This part joins a drone motor's rotating bell to its propeller and runs in the motor's fixed base. Heights are in mm above the base's underside.
- Two ball bearings with 5 mm bores, at 3 to 8 and 15.5 to 20.5. The part must slide out of both by hand, yet not rattle. Their inner rings are 6.9 across, with 0.15 chamfers at the edges.
- The bell's aluminium boss has a 5.5 bore and is 10 across at its foot. It starts at 21.5 and must never slip or come off.
- The propeller's hub, bore 5.1, lies from 27.5 to 36.5. An M5 flanged locknut, 7.1 high, clamps it.
- Below the lower bearing, an M3 x 6 screw with a 1 mm washer keeps the part in. It mustn't squeeze the balls.
- 0.43 N·m, 25 N upward, up to 17,000 rpm.
- 2,000 a year.

Sliding in the bearings and gripping the bell are opposite demands, so the two seats get different diameters. The journal is ground to 4.993 mm, a close sliding fit. The bell's seat is 5.53 mm, 0.03 mm over its bore and 4.5 mm long. At a friction of 0.12 it holds about 4 N·m, over nine times the peak torque.

Between them a collar 6.8 mm across and 1 mm high fills the space from the upper bearing to the boss and bears on the inner ring only. The lower end stops at 2.9 mm. The washer therefore seats on the shaft and leaves 0.1 mm of end float, however tight the screw is.

The top 10 mm carry the M5 thread, which starts just inside the hub and runs past the nut.

420 stainless can be hardened against wear from the sliding fit. The piece is turned, hardened and tempered; then journal and bell seat are ground in one holding, which keeps the bell running true.

A grinding wheel can't leave a sharp corner at the collar, and the bearing's edge clears a radius of only 0.15 mm. A relief groove 0.5 mm wide and 0.1 mm deep on each side of the collar therefore lets the wheel run out. The upper groove takes 0.5 mm from the bell's seat, which would otherwise be 5 mm long; the 4 N·m are for the 4.5 mm that remain.

The part in CadQuery (millimetres):

```python
"""Shaft."""

import cadquery as cq

STATOR_H = 12
STATOR_Z = 8.5
STATOR_TOP = STATOR_Z + STATOR_H
BEARING_H = 5
BEARING_Z = (3, STATOR_TOP - BEARING_H)
JOURNAL_D = 4.993
CAP_TOP = 27.5
SHAFT_D = 5
SHAFT_TOP = 44.5
SHAFT_TAPPED = 6.5
COLLAR_D, COLLAR_H, CAP_BORE, PRESS = 6.8, 1, 5.5, 0.03
END_FLOAT = 0.1
LEAD_IN = 0.3
GROOVE_W, GROOVE_DEPTH = 0.5, 0.1  # the grinding wheel runs out into a groove on each side of the collar
SHAFT_FOOT = BEARING_Z[0] - END_FLOAT  # the washer seats on the shaft, so its screw can't preload the balls


def turned(profile):
    """The half section of a round piece, from its (radius, height) corners."""
    return cq.Workplane("XZ").polyline(profile).close()


BOSS_Z = STATOR_TOP + COLLAR_H
SHAFT_SEAT_D = CAP_BORE + PRESS
SHAFT_UPPER = [(SHAFT_D / 2 - 0.6, SHAFT_TOP), (SHAFT_D / 2, SHAFT_TOP - 0.6), (SHAFT_D / 2, CAP_TOP - 0.5), (SHAFT_SEAT_D / 2, CAP_TOP - 1),
               (SHAFT_SEAT_D / 2, BOSS_Z + GROOVE_W), (SHAFT_SEAT_D / 2 - GROOVE_DEPTH, BOSS_Z + GROOVE_W),
               (SHAFT_SEAT_D / 2 - GROOVE_DEPTH, BOSS_Z), (COLLAR_D / 2, BOSS_Z)]
SHAFT_LOWER = [(JOURNAL_D / 2 - LEAD_IN, SHAFT_FOOT), (JOURNAL_D / 2, SHAFT_FOOT + LEAD_IN), (JOURNAL_D / 2, STATOR_TOP - GROOVE_W),
               (JOURNAL_D / 2 - GROOVE_DEPTH, STATOR_TOP - GROOVE_W), (JOURNAL_D / 2 - GROOVE_DEPTH, STATOR_TOP), (COLLAR_D / 2, STATOR_TOP)]

section = turned([(0, SHAFT_TOP), *SHAFT_UPPER, *reversed(SHAFT_LOWER), (0, SHAFT_FOOT)])
foot = cq.Workplane("XY", origin=(0, 0, SHAFT_FOOT))
shaft = (
    section.revolve(360, (0, 0, 0), (0, 1, 0))
    .cut(foot.circle(1.5).extrude(SHAFT_TAPPED))
    .cut(foot.circle(1.25).extrude(SHAFT_TAPPED + 2))
)

result = shaft
```
